Four swing bolts hold down the lid of an upright filter vessel, and each pivots on a pin between two of these pieces. Measured from the pin's axis, the vessel's wall is 21.5 mm inward; it is a tube 203 mm across. The underside of the vessel's top flange is 20 mm above, and the flange's rim ends 8 mm inward of the pin.

The pin is a 10 mm spring pin, 24 mm long, lying level and square to the radius. The bolt's eye is 12 mm wide and 20 mm across, and the bolt must swing from upright outward until it hangs down. At a 6.9 bar test each piece takes 3.1 kN, straight up. The vessel holds hot detergent and is painted outside. With eight to a machine, that makes 1200 a year.

The bolt pulls the pin up toward the flange, so the best place for the force is the flange itself. The lug is a flat plate whose top edge bears under the flange for 13.6 mm, and only the small remaining tilt goes to the wall. That tilt is 3.1 kN × 8 mm; over the plate's 52 mm height it pulls on the weld at the tail's end with about 0.5 kN.

It is laser-cut from 5 mm S235, which welds readily to the vessel. The pin presses on 5 × 10 mm, 62 MPa. Two plates and the eye with 0.5 mm of play on each side make 23 mm, so the 24 mm pin goes right through.

Round the pin the outline is a 26 mm circle. From there it runs tangentially up to the flange's rim and down into a tail that ends 32 mm below the pin, only 5 mm wide. The 10 mm hole is drilled through both plates after welding, since a spring pin needs the two in line.

CAD program (FreeCAD, mm):

```python
"""Filter lug. It bears under the flange, and its tail runs down the shell along +y."""

import math

import FreeCAD as App
import Part
from FreeCAD import Vector

FILTER_D = 203
FILTER_TOP = 812
FILTER_FLANGE = (230, 192, 20)
SWING_R = 123
SWING_Z = 792
SWING_PIN = 10
LUG, LUG_TAIL = (5, 26), 32

root, rim, top = FILTER_D / 2 - SWING_R - 0.1, FILTER_FLANGE[0] / 2 - SWING_R, SWING_Z - FILTER_TOP
z = -LUG[0] / 2
boss_r = LUG[1] / 2


def tangent_point(p, side):
    """Where the tangent from p touches the boss, counterclockwise of p for side 1, clockwise for -1."""
    a = math.atan2(p.y, p.x) + side * math.acos(boss_r / math.hypot(p.x, p.y))
    return Vector(boss_r * math.cos(a), boss_r * math.sin(a), z)


rim_corner = Vector(rim, top, z)
tail_corner = Vector(root + LUG[0], LUG_TAIL, z)
start = tangent_point(rim_corner, 1)
end = tangent_point(tail_corner, -1)

sides = Part.makePolygon([end, tail_corner, Vector(root, LUG_TAIL, z), Vector(root, top, z), rim_corner, start])
boss = Part.Arc(start, Vector(boss_r, 0, z), end).toShape()
profile = Part.Face(Part.Wire(sides.Edges + [boss]))

lug = profile.extrude(Vector(0, 0, LUG[0]))
lug = lug.cut(Part.makeCylinder(SWING_PIN / 2, LUG[0] + 2, Vector(0, 0, z - 1)))

result = lug
Part.show(result)
```
